Close the front of a small electrical box on the upright back of a spray tank, where it is hosed down daily with pesticide about. From the middle of the box's rim, which measures 104 x 68 mm with 6 mm corners, the four screw bosses lie at ±47.5 mm across and ±29.5 mm up. They take 2.9 mm thread-forming screws with 5.5 mm heads. A foam gasket 5 mm wide lies on the rim and is squeezed to 1 mm. The circuit board's face is 11.4 mm below the rim, and its plugs and leads need 18 mm of free height over the middle 60 x 45 mm. Two pump leads enter through the lower wall at ±15 mm and must be sheltered from water running down the face. We need 5,000 a year.

The flat rim must press evenly on the gasket, and the middle must rise. Rim depth and gasket give 12.4 mm over the board, so I raise a dome 8 mm high and reach 20.4 mm.

The dome is 74 mm wide at its foot. That leaves flat ends where the four screw heads sit clear of it. Its sides lean 20 degrees, so it leaves the mould easily and sheds water.

Over the pump leads the plate runs on past the lower edge as a stepped hood, 8 mm long over a width of 48 mm and 14 mm long over the middle 30 mm. It costs no extra part or slide.

I injection-mould the lid in PA6-GF30, which is stiff enough to hold the foam shut between screws 95 mm apart. The wall is 2.5 mm, with rounded inside corners, and the screw holes are 3.4 mm.

CAD program (build123d, mm):

```python
"""Junction lid, drawn lying flat. Its underside is at z = 0, on the gasket and 1 mm outside the box's rim; on the tank y points up and z away from the tank."""

import math
from functools import cache
from build123d import *

def tan(angle):
    return math.tan(math.radians(angle))


def four(u, v, about=(0, 0)):
    return [(about[0] + i * u, about[1] + j * v) for i in (-1, 1) for j in (-1, 1)]


def both_u(half):
    """The corners of one half, and their mirror images across the v axis."""
    return [*half, *[(-c[0], *c[1:]) for c in reversed(half) if c[0]]]


def rect(u0, u1, v0, v1, radius=0):
    return [(u, v, radius) if radius else (u, v) for u, v in ((u0, v0), (u1, v0), (u1, v1), (u0, v1))]


def centred(width, height, radius=0, about=(0, 0)):
    return rect(about[0] - width / 2, about[0] + width / 2, about[1] - height / 2, about[1] + height / 2, radius)


WALL = 2.5
COVE = WALL / 2
CLEAR = {3: 3.4, 4: 4.5, 5: 5.5, 6: 6.6, 8: 8.5}  # clearance holes by thread; those for M3 to M6 are ISO 273 medium
JUNCTION = (104, 68, 30)
JUNCTION_SCREWS = four(47.5, 29.5)
JUNCTION_APRON = [(15, -48, 1.5), (15, -42), (24, -42, 1.5), (24, -JUNCTION[1] / 2)]  # the lid's stepped hood over the pumps' leads
CUT = Mode.SUBTRACT


def corner_arcs(corners):
    """For each corner (u, v) or (u, v, radius): where its rounding starts, its middle, its end and its centre."""
    arcs = []
    for before, corner, after in zip([corners[-1], *corners[:-1]], corners, [*corners[1:], corners[0]]):
        p = Vector(*corner[:2])
        if len(corner) < 3 or not corner[2]:
            arcs.append((p, None, p, None))
            continue
        a, b = (Vector(*before[:2]) - p).normalized(), (Vector(*after[:2]) - p).normalized()
        half, radius, inward = math.acos(a.dot(b)) / 2, corner[2], (a + b).normalized()
        centre = p + inward * (radius / math.sin(half))
        arcs.append((p + a * (radius / math.tan(half)), centre - inward * radius, p + b * (radius / math.tan(half)), centre))
    return arcs


def inset(corners, by):
    """The same outline, a wall's thickness further in."""
    points = [Vector(*c[:2]) for c in corners]
    sense = math.copysign(1, sum(a.cross(b).Z for a, b in zip(points, points[1:] + points[:1])))
    moved = []
    for before, p, after, corner in zip(points[-1:] + points[:-1], points, points[1:] + points[:1], corners):
        a, b = (p - before).normalized(), (after - p).normalized()
        q = p + Vector(-a.Y - b.Y, a.X + b.X) * (sense * by / (1 + a.dot(b)))
        moved.append((q.X, q.Y, *[max(r - by * math.copysign(1, a.cross(b).Z * sense), 0.5) for r in corner[2:]]))
    return moved


def outline(corners, plane=Plane.XY):
    """A closed sketch through corners (u, v) or (u, v, radius)."""
    arcs = corner_arcs(corners)
    with BuildSketch(plane) as sketch:
        with BuildLine():
            for (start, middle, end, _), following in zip(arcs, arcs[1:] + arcs[:1]):
                if middle is not None:
                    ThreePointArc(start, middle, end)
                if (following[0] - end).length > 1e-6:
                    Line(end, following[0])
        make_face()
    return sketch.sketch


def pad(corners, start, end, draft=0, plane=Plane.XY, mode=Mode.ADD):
    """Extrudes an outline from one level of the plane to another; with draft it narrows toward the end."""
    sketch = outline(corners, plane.offset(start))
    if draft:
        loft([sketch, outline(inset(corners, abs(end - start) * tan(draft)), plane.offset(end))], ruled=True, mode=mode)
    else:
        extrude(sketch, end - start, dir=plane.z_dir, mode=mode)


def pocket(corners, start, end, draft=0, plane=Plane.XY):
    pad(corners, start, end, draft, plane, CUT)


def bosses(centres, diameter, start, end, draft=0, plane=Plane.XY, mode=Mode.ADD):
    """Round bosses that have their diameter at the start and narrow toward the end."""
    length, standing = abs(end - start), (Align.CENTER, Align.CENTER, Align.MIN)
    with Locations(*[plane.location * Pos(u, v, start) * Rot(180 * (end < start), 0, 17) for u, v in centres]):
        if draft:
            Cone(diameter / 2, diameter / 2 - length * tan(draft), length, align=standing, mode=mode)
        else:
            Cylinder(diameter / 2, length, align=standing, mode=mode)


def holes(centres, diameter, start, end, draft=0, plane=Plane.XY):
    bosses(centres, diameter, start, end, draft, plane, CUT)


def cove(part, where=lambda middle: True, radius=COVE):
    """Rounds the sharp inside corners of the piece so far, or those whose middle lies somewhere."""
    beside, corners = {}, []
    for face in part.faces():
        for edge in face.edges():
            middle = edge @ 0.5
            if edge in beside and where(middle) and beside[edge].normal_at(middle).cross(face.normal_at(middle)).dot(edge % 0.5) > 0.4:
                corners.append(edge)
            beside[edge] = face
    fillet(corners, radius)


@cache
def make_junction_lid():
    with BuildPart() as part:
        pad(both_u([*JUNCTION_APRON, *centred(*JUNCTION[:2], 6)[1:3]]), 0, WALL, 2)
        pad(centred(74, 62, 8), WALL, WALL + 8, 20)
        pocket(centred(70.5, 58.5, 6), 0, 8, 20)
        cove(part)
        holes(JUNCTION_SCREWS, CLEAR[3], 0, WALL)
    return part.part


result = make_junction_lid()
```
